The rotor of a 110 W servo motor needs its shaft. Stations count rearward from the motor's mounting face.

- Output end: 8 h6 from -25 to -2.5. The shaft then passes a 10 mm hole in a disc at -2.1 to -1.3.
- Ball bearings, inner rings pressed on and seated axially: bore 9 at 0.3 to 7.3 (ring 13.8 outside), fitted from the output end; bore 6 at 58 to 64 (ring 10.2 outside), fitted from the rear.
- Ring magnet, bore 14, from 14.05 to 49.05, slid on from the output end and bonded with 0.05 mm of glue. Its flux returns through the shaft.
- Encoder hub, bore 5, from 64.3 to 75.8, held by set screws.
- Loads: 98 N across at -12.5, 30 N along, 0.97 N m, 4500 rpm.
- All fits must run true to each other.

C45 carries both the load and the magnet's flux. The shaft is turned from bar, then ground between centres on its four fitting diameters, so they share one axis; the centre holes stay in both ends. The tail's centre hole is 2 mm wide, with a 1 mm pilot hole 2.5 mm deep from the end face. In a bare cone, only 1.7 mm deep, the tip of the grinding centre can bottom before its flanks seat.

The journals are 9.006 and 6.006 mm, a light press in each ring. Since the front one is larger than the 8 mm output end, the bearing passes over that ground surface without marking it. Shoulders of 11.5 and 8.5 mm seat the inner rings and stay below the rings' outside.

The magnet's core is 13.9 mm, which leaves the glue its 0.05 mm. A collar 15.5 mm across and 1.5 mm wide stops the ring at the rear. The tail is 4.98 mm and ends at 76, just past the hub.

The side load bends the front journal with 98 x 16.3 = 1,600 N mm, or 22 MPa.

CAD program (build123d, mm):

```python
"""Shaft."""

from math import radians, tan
from build123d import *

LEAD_IN = 0.3
STACK_AT = 12.3
FRONT_BEARING = dict(bore=9, shoulder=13.8, outside=24, width=7)  # ISO 15 size 609
REAR_BEARING = dict(bore=6, shoulder=10.2, outside=19, width=6)  # ISO 15 size 626
FRONT_BEARING_AT, REAR_BEARING_AT = 0.3, 58
JOURNAL_PRESS = 0.006
SHEET_T, SHEETS = 0.35, 100  # the stator's toothed sheets: the magnet lies inside them and is as long as their stack
END_SHEETS = 5  # the stator's sheets without teeth, at each end of the toothed ones
TEETH_L, END_L = SHEET_T * SHEETS, SHEET_T * END_SHEETS
TEETH_AT = STACK_AT + END_L
TEETH_END = TEETH_AT + TEETH_L
SHAFT_D, SHAFT_OUT, SHAFT_STEP_AT = 8, 25, -2.2
CENTRE_D, CENTRE_DRILL, CENTRE_DEPTH = 3, 1.6, 3.5
TAIL_CENTRE_D, TAIL_CENTRE_DRILL, TAIL_CENTRE_DEPTH = 2, 1, 2.5  # the pilot hole keeps the grinding centre's tip free
FRONT_SHOULDER_D, REAR_SHOULDER_D = 11.5, 8.5
CORE_D, COLLAR_D, COLLAR_W = 14, 15.5, 1.5
TAIL_D, TAIL_END = 5, 76
REAR_BEARING_END = REAR_BEARING_AT + REAR_BEARING["width"]
TAIL_AT = REAR_BEARING_END - LEAD_IN  # the journal ends inside the bearing
BOND = 0.05  # the magnet's glue line: it takes up the heat growth of the shaft, which the ring doesn't follow
HUB_PLAY = 0.02


def slope(length, angle):
    return length * tan(radians(angle))


def rounded(*corners):
    """An outline from corners (x, y) or (x, y, radius)."""
    with BuildSketch() as outline:
        Polygon(*[c[:2] for c in corners], align=None)
        for c in (c for c in corners if len(c) == 3):
            fillet(outline.vertices().sort_by_distance(c[:2])[0], c[2])
    return outline.sketch


def half_section(*corners):
    """A section to revolve about Z, from corners (r, z) or (r, z, radius)."""
    return Plane.XZ * rounded(*corners)


def shaft_front():
    """The shaft's outline as (r, station), from the tip to the magnet's collar."""
    r, journal = SHAFT_D / 2, (FRONT_BEARING["bore"] + JOURNAL_PRESS) / 2
    shoulder_at = FRONT_BEARING_AT + FRONT_BEARING["width"]
    return [(r - 0.4, -SHAFT_OUT), (r, 0.4 - SHAFT_OUT), (r, SHAFT_STEP_AT, 0.2), (journal - 0.2, SHAFT_STEP_AT), (journal, SHAFT_STEP_AT + 0.5),
            (journal, shoulder_at, 0.2), (FRONT_SHOULDER_D / 2, shoulder_at), (FRONT_SHOULDER_D / 2, TEETH_AT, 0.5),
            (CORE_D / 2 - BOND - LEAD_IN, TEETH_AT), (CORE_D / 2 - BOND, TEETH_AT + LEAD_IN), (CORE_D / 2 - BOND, TEETH_END, 0.2), (COLLAR_D / 2, TEETH_END)]


def shaft_rear():
    """The shaft's outline from the tail to the magnet's collar."""
    r, journal = (TAIL_D - HUB_PLAY) / 2, (REAR_BEARING["bore"] + JOURNAL_PRESS) / 2
    return [(r - LEAD_IN, TAIL_END), (r, TAIL_END - LEAD_IN), (r, TAIL_AT, 0.2), (journal - 0.15, TAIL_AT), (journal, TAIL_AT - 0.4),
            (journal, REAR_BEARING_AT, 0.2), (REAR_SHOULDER_D / 2, REAR_BEARING_AT), (REAR_SHOULDER_D / 2, TEETH_END + COLLAR_W, 0.5), (COLLAR_D / 2, TEETH_END + COLLAR_W)]


front_centre = [(0, CENTRE_DEPTH + 0.5 - SHAFT_OUT), (CENTRE_DRILL / 2, CENTRE_DEPTH - SHAFT_OUT),
                (CENTRE_DRILL / 2, slope((CENTRE_D - CENTRE_DRILL) / 2, 60) - SHAFT_OUT), (CENTRE_D / 2, -SHAFT_OUT)]
tail_centre = [(TAIL_CENTRE_D / 2, TAIL_END), (TAIL_CENTRE_DRILL / 2, TAIL_END - slope((TAIL_CENTRE_D - TAIL_CENTRE_DRILL) / 2, 60)),
               (TAIL_CENTRE_DRILL / 2, TAIL_END - TAIL_CENTRE_DEPTH), (0, TAIL_END - TAIL_CENTRE_DEPTH - 0.3)]
with BuildPart() as part:
    revolve(half_section(*front_centre, *shaft_front(), *reversed(shaft_rear()), *tail_centre), Axis.Z)

result = part.part
```
